The working end of a drawer key squeezes two spring leaves together and then pushes the bolt between them down. In mm: lengths from the key's inner end, heights from its axis.
- Stem: 5.8 in diameter, with a seat 2.1 wide whose floor is at height 2.1.
- Keyway: 2.4 wide, reaching 12 from the axis. The key may turn only when it is fully in; the plate's back face is then at length 12.6.
- Bolt: 3.42 thick, its middle at length 5.6, its near edge 4 to one side of the axis. The key must push a step on that edge to at least 10.5 below the axis.
- Leaves: one on each face of the bolt, 0.46 thick, spreading; squeeze the pair to 5.5 overall.
- Torque: 0.2 N m in use; bear 0.5 N m if turned wrongly.
- 150 a year.

Two jobs in one turn suggest a comb with three prongs, laser cut from 1.9 mm S355 sheet and brazed into the stem.

The outer prongs stand 5.5 apart, centred on the bolt at length 5.6, and squeeze the leaves. Their tips are rounded to 1 mm to lead the leaves in. The middle prong is 2.2 wide and runs between the leaves on to the bolt's step.

The bit reaches 11.5 from the axis, inside the 12 mm keyway. At the bolt's edge, 4 mm to the side, that gives √(11.5² - 4²) = 10.8 below the axis, enough for the step. It ends at 12.2, so it clears the plate by 0.4 and turns only when fully home.

The middle prong is the weak one. At 0.5 N m it takes 43 N at its tip, 7.6 mm from its root: 330 N mm over 1.32 mm³ is 250 MPa. It would yield at about 0.7 N m.

The part in FreeCAD (millimetres):

```python
"""Key bit. Turned to the left, its outer prongs squeeze the leaves; then the middle one pushes the bolt down by its talon."""

import FreeCAD as App
import Part
from FreeCAD import Vector

BOLT_Y = 7
LEAD_IN = 1
POST_SEAT = 12.6
KEY_SHEET = 1.9
BIT = 11.5
BIT_ROOT = 2.1
SPINE = 3.9
PRONG_GAP, DRIVER, DRIVER_LEAD = 5.5, 2.2, 0.5  # the middle prong runs between the leaves
BIT_END = POST_SEAT - 0.4  # the bit clears the plate only when the key is home
PRONG_X = POST_SEAT - BOLT_Y


def tip_edges(shape):
    return [
        e for e in shape.Edges
        if e.BoundBox.YMin > BIT - 0.01 and e.BoundBox.ZLength > KEY_SHEET / 2
    ]


gap = Part.makeBox(
    PRONG_GAP, BIT, 2 * KEY_SHEET, Vector(PRONG_X - PRONG_GAP / 2, SPINE, -KEY_SHEET)
)

driver = Part.makeBox(
    DRIVER, BIT - SPINE, KEY_SHEET, Vector(PRONG_X - DRIVER / 2, SPINE, -KEY_SHEET / 2)
)
driver = driver.makeFillet(DRIVER_LEAD, tip_edges(driver))

bit = Part.makeBox(
    BIT_END, BIT - BIT_ROOT, KEY_SHEET, Vector(0, BIT_ROOT, -KEY_SHEET / 2)
)
bit = bit.cut(gap)
bit = bit.makeFillet(LEAD_IN, tip_edges(bit))  # leads the leaves in
bit = bit.fuse(driver).removeSplitter()

result = bit
Part.show(result)
```
